Main piece of a flanged ball screw nut, passing thrust from two ball circuits to a housing. Sizes run from the front face and screw axis; x runs back, y left.
- Housing: 67 H7 bore; four M8 on an 85 mm circle, 30° either side of horizontal; 88 mm high space.
- Balls: 6.35 mm on a 33.75 mm circle round a 32 mm shaft, 10 mm lead, right hand, 45° contact; 2.5 turns per circuit, centred at x = 38 and 68. Axial play 0.2 mm at most.
- Each circuit's return, a cap over a guide: seat 42 x 44 mm, 24 mm up; 9.8 mm legs at ±(13.35, 16.88) from its centre, feet 4.2 mm up, 7.3 mm mouths at ±(12.9, 16.88); 9.8 mm round bridge 26.5 mm up, 10 mm bends; M3 screws at ±(10.38, -5.81), 2.5 mm deep.
- Wiper rings, both ends: 42 x 5 mm.
- M6 grease nipple, reachable when mounted.
- Static thrust 92.2 kN, both ways.
- Length up to 110 mm.
- 20,000 a year.

Rolling balls need a hard track, and bolted thrust needs a tough core, so I use 16MnCr5, carburised. An upset forging gives the 103 mm flange without turning it from full-size bar.

At 92.2 kN each bolt pulls 23 kN, 9 mm outside the body. With a 15 mm flange that is about 160 MPa at the root. Flats 78 mm apart clear the height limit.

The groove has two 3.4 mm flanks, so it carries thrust both ways, with 0.12 mm nominal play. A flat from x = 16 to 90 seats both returns and leaves a full ring around the rear wiper recess, which sets the length at 95 mm.

The leg holes are bored to 10 mm, 0.1 mm a side over the legs, with floors 4 mm above the axis. From each floor a taper from 7.3 to 6.3 mm leads balls into the groove. Grease enters at the flange rim and follows a 4.2 mm gallery to a 2.5 mm outlet between the circuits. Set screws, M5 x 5 in the gallery and M3 x 3 in the outlet, plug the drilled ends.

The model, in build123d:

```python
"""Body."""

from functools import cache
from math import atan2, cos, degrees, hypot, pi, radians, sin, sqrt
from build123d import *

LEAD = 10
BORE_D = 35
BALL_D = 6.35
BALL_CIRCLE = 33.75
TURNS = 2.5
FLANK_R, CONTACT, AXIAL_PLAY = 3.4, 45, 0.12  # Gothic arch; four flanks share the play, which the grade of ball sets
EDGE_BREAK = 0.3
CIRCUITS = [38 + k * 3 * LEAD for k in (0, 1)]  # middle of each cap
BODY_D, LENGTH, END_CHAMFER = 67, 95, 0.5  # goes into a housing bore of 67 H7
FLANGE_D, FLANGE_T, FLATS, FLANGE_CHAMFER = 103, 15, 78, 1
BOLT_CIRCLE, BOLT_D, BOLT_ANGLE = 85, 9, 30  # ISO 273 holes for M8, class 12.9 at the static rating
RECESS_D, RECESS_DEPTH, RECESS_R = 42, 5, 0.8  # seats for optional wipers
FLAT_Z, FLAT_START, FLAT_END, FLAT_R = 24, 16, 90, 0.5
RELIEF_W, RELIEF_DEPTH, RELIEF_R = 2.5, 0.3, 0.8  # grinding relief after DIN 509 E behind the flange
SCREW_D, SCREW_THREAD, SCREW_CORE, SCREW_DEPTH = 3, 4.2, 2.5, 5  # M3, over the land between two turns
PORT_X, PORT_Z, PORT_D, PORT_THREAD, PORT_CORE = 9, 1.5, 6, 9, 5  # M6 x 1 for a DIN 71412 nipple
GALLERY_Y, GALLERY_D, GALLERY_THREAD, GALLERY_CORE = 26, 5, 8, 4.2  # M5, drilled from the rear face
OUTLET_D, OUTLET_THREAD, OUTLET_CORE = 3, 5, 2.5  # M3, drilled across into an unloaded lead-in
SEAT_D = 10
BRIDGE_Z = 26.5
BEND_R = 10
KNEE_Z = 9
LEAD_IN_D = 6.3  # small end, level with the axis, of the taper that leads the balls into the loaded groove
FLOOR_Z = 4
MOUTH_D = 7.3
SKEW = 53.5
SCREW_U = 1.5
SCREW_V = 11.8
TRACK_R = BALL_CIRCLE / 2
BEND_Z = BRIDGE_Z - BEND_R
PICKUP_X, SLOPE = TURNS * LEAD / 2, LEAD / (pi * BALL_CIRCLE)
LEG_X, OUTLET_X = PICKUP_X + KNEE_Z * SLOPE, CIRCUITS[0] + PICKUP_X + PORT_Z * SLOPE
LEG_U = hypot(LEG_X, TRACK_R)
ARC_OFF = FLANK_R - BALL_D / 2  # a flank's centre lies this far past that of a ball which bears on it
SLANT = BALL_D / 2 * sin(radians(CONTACT)) * (hypot(1, SLOPE) - 1)  # what the lead angle takes from each flank of the axial section
ARC_X, ARC_R = ARC_OFF * sin(radians(CONTACT)) - AXIAL_PLAY / 4 - SLANT, TRACK_R - ARC_OFF * cos(radians(CONTACT))
BOLTS = [(i * BOLT_CIRCLE / 2 * cos(radians(BOLT_ANGLE)), k * BOLT_CIRCLE / 2 * sin(radians(BOLT_ANGLE))) for i, k in ((1, 1), (-1, 1), (-1, -1), (1, -1))]
RETURNS = [Pos(x) * Rot(Z=SKEW) for x in CIRCUITS]
SCREWS = [at * Pos(-end * SCREW_U, end * SCREW_V) for at in RETURNS for end in (1, -1)]
NUT = Rot(Z=-SKEW)  # the nut's axes, seen from a cap or guide
BRIDGE = NUT * Rot(Z=degrees(atan2(TRACK_R, LEG_X)))  # x from leg to leg
PORT = Location((PORT_X, FLANGE_D / 2, PORT_Z), (-90, 0, 0))
GALLERY = Location((LENGTH, GALLERY_Y, PORT_Z), (0, 90, 0))
OUTLET = Location((OUTLET_X, BODY_D / 2, PORT_Z), (-90, 0, 0))
ABOVE = (Align.CENTER, Align.CENTER, Align.MIN)


def track(turns, start=0):
    """The ball centres' helix, from so many turns past the front leg of a cap at the origin."""
    return Pos(start * LEAD - PICKUP_X) * Rot(X=360 * start) * (Plane((0, 0, 0), (0, -1, 0), (1, 0, 0)) * Edge.make_helix(LEAD, turns * LEAD, TRACK_R))


@cache
def groove_section():
    """Gothic arch with broken edges: x along the axis, y from it."""
    edge_r = BORE_D / 2 + EDGE_BREAK
    edge_x = sqrt(FLANK_R**2 - (edge_r - ARC_R) ** 2) - ARC_X
    with BuildSketch(mode=Mode.PRIVATE) as section:
        with BuildLine():
            RadiusArc((0, ARC_R + sqrt(FLANK_R**2 - ARC_X**2)), (edge_x, edge_r), FLANK_R)
            Polyline((edge_x, edge_r), (edge_x + edge_r - TRACK_R, TRACK_R), (0, TRACK_R))
            mirror(about=Plane.YZ)
        make_face()
    return section.face()


def throat(*rings):
    """A bore about the balls' way in the rear leg, through rings of (height, diameter)."""
    with BuildPart(mode=Mode.PRIVATE) as bore:
        for z, d in rings:
            with BuildSketch(Plane.XY.offset(z)), Locations((PICKUP_X + min(z, KNEE_Z) * SLOPE, TRACK_R)):
                Circle(d / 2)
        loft(ruled=True)
    return NUT * bore.part


def pipe(d):
    """A round bar along the bridge and its two bends."""
    with BuildPart(mode=Mode.PRIVATE) as bar:
        with BuildSketch(Plane.XY.offset(BEND_Z)), Locations((LEG_U, 0)):
            Circle(d / 2)
        revolve(axis=Axis((LEG_U - BEND_R, 0, BEND_Z), (0, -1, 0)), revolution_arc=90)
        extrude(faces().sort_by(Axis.X)[0], LEG_U - BEND_R)
        mirror(about=Plane.YZ)
    return BRIDGE * bar.part


def arch(width=SEAT_D):
    """What lies inside the return path: guide and cap meet on its surface."""
    with BuildPart(mode=Mode.PRIVATE) as inside:
        with BuildSketch(Plane.XZ):
            RectangleRounded(2 * LEG_U, 2 * BRIDGE_Z, BEND_R)
        extrude(amount=width / 2, both=True)
    return BRIDGE * inside.part


lead_in = throat((0, LEAD_IN_D), (FLOOR_Z, MOUTH_D))
with BuildPart() as turn:
    sweep(Pos(-PICKUP_X) * Rot(X=180) * groove_section(), track(1), is_frenet=True)
with BuildPart() as seat:  # two bored leg holes and the channel between them
    with BuildSketch(Pos(Z=FLOOR_Z) * BRIDGE):
        SlotCenterToCenter(2 * LEG_U, SEAT_D)
    extrude(amount=FLAT_Z)
    add(arch(), mode=Mode.SUBTRACT)
    add(pipe(SEAT_D))
    with PolarLocations(0, 2), Locations(BRIDGE * Pos(LEG_U, 0, FLOOR_Z)):
        Cylinder(SEAT_D / 2, BEND_Z - FLOOR_Z, align=ABOVE)
with BuildPart() as body:
    with BuildSketch() as half:
        Rectangle(LENGTH, BODY_D / 2, align=Align.MIN)
        Rectangle(FLANGE_T, FLANGE_D / 2, align=Align.MIN)
        chamfer(half.vertices().group_by(Axis.X)[0].sort_by(Axis.Y)[-1], FLANGE_CHAMFER)
        chamfer([side.sort_by(Axis.Y)[-1] for side in half.vertices().group_by(Axis.X)[-2:]], END_CHAMFER)
        Rectangle(LENGTH, BORE_D / 2, align=Align.MIN, mode=Mode.SUBTRACT)
        with Locations((0, 0), (LENGTH, 0)):
            RectangleRounded(2 * RECESS_DEPTH, RECESS_D, RECESS_R, mode=Mode.SUBTRACT)
        root = (FLANGE_T, BODY_D / 2 - RELIEF_DEPTH)
        with Locations(root):
            Polygon((0, 0), (RELIEF_W / 2, 0), (RELIEF_W, RELIEF_DEPTH), (0, RELIEF_DEPTH), align=None, mode=Mode.SUBTRACT)
        fillet(half.vertices().sort_by_distance(root)[0], RELIEF_R)
    revolve(axis=Axis.X)
    for k in range(-3, 7):  # the groove runs out into both recesses
        add(Pos(CIRCUITS[0] + k * LEAD) * turn.part, mode=Mode.SUBTRACT)
    with BuildSketch(Plane.XZ):
        with Locations((0, FLATS / 2), (0, -FLATS)):
            Rectangle(FLANGE_T, FLATS / 2, align=Align.MIN)
        with Locations((FLAT_START, FLAT_Z)):
            RectangleRounded(FLAT_END - FLAT_START, FLATS / 2, FLAT_R, align=Align.MIN)
    extrude(amount=FLANGE_D / 2, both=True, mode=Mode.SUBTRACT)
    with BuildSketch(Plane.YZ), Locations(*BOLTS):
        Circle(BOLT_D / 2)
    extrude(amount=FLANGE_T, mode=Mode.SUBTRACT)
    with Locations(*RETURNS):
        add(seat.part, mode=Mode.SUBTRACT)
        with PolarLocations(0, 2):
            add(lead_in, mode=Mode.SUBTRACT)
    with Locations(*[Pos(Z=FLAT_Z) * at for at in SCREWS]):
        CounterBoreHole(SCREW_CORE / 2, SCREW_D / 2, SCREW_THREAD, SCREW_DEPTH)
    with Locations(PORT):
        CounterBoreHole(PORT_CORE / 2, PORT_D / 2, PORT_THREAD, FLANGE_D / 2 - GALLERY_Y + PORT_CORE / 2)
    with Locations(GALLERY):
        CounterBoreHole(GALLERY_CORE / 2, GALLERY_D / 2, GALLERY_THREAD, LENGTH - PORT_X)
    with Locations(OUTLET):
        CounterBoreHole(OUTLET_CORE / 2, OUTLET_D / 2, OUTLET_THREAD, BODY_D / 2 - TRACK_R)

result = body.part
```
